The stem carries a screw's push through a bellows into vacuum, where it moves a lever. Datum: the crank pin's centre on the stem's axis, z up.

- Crank: a 6 x 16 mm pin in a 6 mm lever, with a block of 10 x 10 x 4.8 mm on each side. The blocks slide across the stem, 5.7 mm one way and 4 mm the other. The lever reaches up to z = 20.
- Guide bush: 25 mm bore, bearing at z = 56 to 66 when shut and 23 to 33 when open.
- Bellows: 49 mm outside, 31 inside, welded on at z = 78, vacuum within.
- Nut: seated at z = 92 on a 44 mm diameter, four M4 screws on a 35 mm circle, 8.4 mm deep.
- Spindle end: 19 mm diameter, reaching 42 mm below the nut.
- Load: 4 kN either way. No trapped air. 800 a year.

With 4 kN on a slotted end, the fork decides the material: 17-4PH, bought aged, so nothing is hardened after machining. I estimate 330 MPa at the fork, to be proved by a pull test.

The piece is turned, then milled. A 6.4 mm slit takes the lever and ends at z = 22, just below the bush's lowest bearing place. A T-slot of 16.4 x 10.1 mm crosses it for pin and blocks, with 5 mm of metal left beneath.

The shank is 24.9 mm. A flat along it, from z = 16 to 70, lets the bellows' inside empty past the bush. From above, a 20 mm bore 44 mm deep clears the spindle's end by 2 mm, and a 3 mm side hole lets air in and out of it.

The bellows is welded to a lip only 0.5 mm thick, which melts evenly with its thin edge. The 44 mm head above is tapped M4, 11 mm deep.

The part in FreeCAD (millimetres):

```python
"""Stem. The origin lies in the T-slot, where the crank's blocks slide."""

import math
import FreeCAD as App
import Part
from FreeCAD import Vector

CRANK_PIN_L = 16
LUG_T = 6
BLOCK = 10
FORK_GAP = LUG_T + 0.4
T_SLOT_W, T_SLOT_H = CRANK_PIN_L + 0.4, BLOCK + 0.1
STEM_D, STEM_L, STEM_TOE, STEM_GAP = 25, 78, 10, 22
FLAT_ZS, FLAT_DEEP = (16, 70), 1.2
STEM_BORE, STEM_BORE_DEEP, VENT_D = 20, 44, 3
HEAD_D, HEAD_T, HEAD_CIRCLE, HEAD_TAP_DEEP = 44, 14, 35, 11
BELLOWS_OD = 49
LIP_T = 0.5


def polar(r, angle):
    return r * math.cos(math.radians(angle)), r * math.sin(math.radians(angle))


def circle_of(d, count, start=0):
    return [polar(d / 2, start + 360 * k / count) for k in range(count)]


NUT_SCREWS = circle_of(HEAD_CIRCLE, 4, 45)


def half_section(*corners):
    """The section that is revolved about z, from corners (diameter, z) or (diameter, z, chamfer)."""
    points = [Vector(d / 2, 0, z) for d, z, *_ in corners]
    outline = []
    for k, corner in enumerate(corners):
        p = points[k]
        if len(corner) == 3:
            for q in (points[k - 1], points[(k + 1) % len(points)]):
                outline.append(p + (q - p).normalize() * corner[2])
        else:
            outline.append(p)
    return Part.Face(Part.makePolygon(outline + outline[:1]))


STEM_TOP = STEM_L + HEAD_T
STEM_SECTION = half_section(
    (0, -STEM_TOE), (STEM_D - 0.1, -STEM_TOE, 1), (STEM_D - 0.1, STEM_L),  # shank
    (BELLOWS_OD, STEM_L), (BELLOWS_OD, STEM_L + LIP_T), (HEAD_D, STEM_L + LIP_T),  # weld lip
    (HEAD_D, STEM_TOP, 0.5), (STEM_BORE, STEM_TOP), (STEM_BORE, STEM_TOP - STEM_BORE_DEEP), (0, STEM_TOP - STEM_BORE_DEEP))

stem = STEM_SECTION.revolve(Vector(0, 0, 0), Vector(0, 0, 1), 360)
stem = stem.cut(Part.makeBox(STEM_D, FORK_GAP, 2 * STEM_GAP, Vector(-STEM_D / 2, -FORK_GAP / 2, -STEM_GAP)))
stem = stem.cut(Part.makeBox(STEM_D, T_SLOT_W, T_SLOT_H, Vector(-STEM_D / 2, -T_SLOT_W / 2, -T_SLOT_H / 2)))
# vents the bellows past the bush
stem = stem.cut(Part.makeBox(STEM_D, 2 * FLAT_DEEP, FLAT_ZS[1] - FLAT_ZS[0],
                             Vector(-STEM_D / 2, STEM_D / 2 - FLAT_DEEP, FLAT_ZS[0])))
for x, y in NUT_SCREWS:
    stem = stem.cut(Part.makeCylinder(4 / 2, HEAD_TAP_DEEP, Vector(x, y, STEM_TOP - HEAD_TAP_DEEP)))
# lets air in and out behind the spindle
stem = stem.cut(Part.makeCylinder(VENT_D / 2, HEAD_D / 2, Vector(0, 0, STEM_L + HEAD_T / 2), Vector(1, 0, 0)))

result = stem.removeSplitter()
Part.show(result)
```
